- Job: to cover the wheel carrier on one long side of a grid robot, between and above its two wheels. It moves with the carrier.
- Datum: x from the carrier's middle, to the right as seen from outside, y outward from its outer face, z up from the track with the wheels down.
- Wheels: 160 diameter, centres at x = ±205, z = 80, reaching out to y = 39.
- Measuring wheel: 56 diameter, centre at x = −83, z = 28, from y = 19 to 35. It must turn freely.
- Seats: M4 threads facing out at y = 34: (0, 44) and (±265, 188).
- Travel: the carrier rises 30. From z = 258 up, a fixed panel stands behind, with screw heads out to y = 26.2.
- Room: y up to 39.5, since other robots pass there.
- Dusty, indoors. Quantity: 400 a year.

Two things fix this shape: the wheels it goes round and the panel it slides past. It is a 3 mm ABS sheet, vacuum formed, then drilled and routed.

The outline is a T, 600 mm wide above the wheels, with a tongue 222 mm wide at its foot. An 82 mm radius in each inner corner follows the tyre, and at least 12 mm stays free around it.

The face lies at y = 37, on the seats. The sides are only 9.5 mm deep, so the back edge ends at y = 27.5. When the carrier rises, that edge passes the panel's screw heads with 1.3 mm to spare; sides 1.5 mm deeper would strike them.

The measuring wheel reaches y = 35, into the fairing's depth, so the tongue's lower corner is routed away up to z = 61. The notch has a 33 mm radius, 5 mm more than the wheel's. Three 5.5 mm holes give the M4 screws play.

CAD program (build123d, mm):

```python
"""Notched fairing, seen from outside: x is the brief's x, y is the brief's z, and z runs outward from the open edge, which lies at the brief's y = 27.5."""

import math
from collections import namedtuple
from build123d import *

X, Y, Z = (1, 0, 0), (0, 1, 0), (0, 0, 1)
CLEAR = {3: 3.4, 4: 4.5, 5: 5.5, 6: 6.6, 8: 9.0, 16: 16.5}


def mirrored(half):
    """A symmetric outline from the corners of its +x half."""
    return [*half, *((-c[0], *c[1:]) for c in reversed(half))]


END_X, SIDE_Y = 335, 235  # outer faces of the cavity walls
STROKE = 30  # wheel lift
Side = namedtuple("Side", "kind turn out wheel_u wheel_z raised")  # wheel_z with the carrier down; raised: as drawn
LONG, SHORT = ("Side", SIDE_Y, 205, 80, 0), ("End", END_X, 195, 65, STROKE)
FACES = {name: Side(row[0], turn, *row[1:]) for name, turn, row in (("front", 180, LONG), ("rear", 0, LONG), ("right", -90, SHORT), ("left", 90, SHORT))}
SIDE = FACES["rear"]
SKIN = 3
DRAFT = 3
COVER_V = 40  # outer face of the fairing from the cavity wall, which lies 3 behind the brief's y = 0; here only the notch's depth of cut
FAIRING, FAIRING_DEPTH, FAIRING_EDGE = mirrored([(111, 25, 14), (116, 174, 82), (300, 174, 16), (300, 262, 18)]), 9.5, 8
FAIRING_SCREWS = [(0, 44), (265, 188), (-265, 188)]
CORNER_SCREW = (92, 44)  # in the plain fairing's tongue; the other has its notch there
TYRE_D = 160
ODOMETER_D = 56
ODOMETER_U = 83
ODOMETER_GAP = 5


def level(points, z):
    return [(x, y, z) for x, y in points]


def outline(corners):
    """A face through corners (x, y), or (x, y, radius) where they are rounded."""
    ends = []
    for before, here, after in zip([corners[-1], *corners], corners, [*corners[1:], corners[0]]):
        p = Vector(here[:2])
        if len(here) < 3:
            ends.append((p, None, p))
            continue
        a, b = (Vector(before[:2]) - p).normalized(), (Vector(after[:2]) - p).normalized()
        half = math.acos(a.dot(b)) / 2
        reach = here[2] / math.tan(half)
        ends.append((p + a * reach, p + (a + b).normalized() * (here[2] / math.sin(half) - here[2]), p + b * reach))
    edges = []
    for (start, middle, end), following in zip(ends, [*ends[1:], ends[0]]):
        if middle is not None:
            edges.append(Edge.make_three_point_arc(start, middle, end))
        if (following[0] - end).length > 1e-6:
            edges.append(Edge.make_line(end, following[0]))
    return Face(Wire(edges))


def along(at, way):
    """A place whose z points that way."""
    return Plane(at, x_dir=Y if abs(way[0]) > 0.99 else X, z_dir=way).location


def rods(d, length, starts=((0, 0, 0),), way=Z, mode=Mode.ADD):
    with Locations(*(along(at, way) for at in starts)):
        Cylinder(d / 2, length, align=(Align.CENTER, Align.CENTER, Align.MIN), mode=mode)


def cushion(corners, depth, edge, inset=0):
    """The drafted body of a formed cover, open edge on z = 0; inset by the skin, it is the room inside."""
    with BuildPart() as body:
        with BuildSketch():
            add(outline(corners))
            if inset:
                offset(amount=-inset)
        extrude(amount=depth - inset, taper=DRAFT)
        fillet(body.faces().sort_by(Axis.Z)[-1].edges(), edge - inset)
    return body.part


def fairing_body(inset=0):
    return cushion(FAIRING, FAIRING_DEPTH, FAIRING_EDGE, inset)


FAIRING_HOLES = [(-u, z) for u, z in (*FAIRING_SCREWS, CORNER_SCREW)]


def make_side_fairing():
    with BuildPart() as fairing:
        add(fairing_body())
        add(fairing_body(SKIN), mode=Mode.SUBTRACT)
        rods(CLEAR[5], FAIRING_DEPTH, level(FAIRING_HOLES, 0), mode=Mode.SUBTRACT)
    return fairing.part


def tread_z(face):
    return face.wheel_z - TYRE_D / 2


def odometer_notch(face):
    radius, far = ODOMETER_D / 2 + ODOMETER_GAP, -ODOMETER_U - ODOMETER_D
    near, low, high = radius - ODOMETER_U, tread_z(face) - ODOMETER_GAP, tread_z(face) + ODOMETER_D + ODOMETER_GAP
    return outline([(near, low), (near, high, radius), (far, high), (far, low)])


plain = make_side_fairing()
face = SIDE

with BuildPart() as cover:
    add(plain)
    extrude(odometer_notch(face), COVER_V, dir=Z, mode=Mode.SUBTRACT)

result = cover.part
```
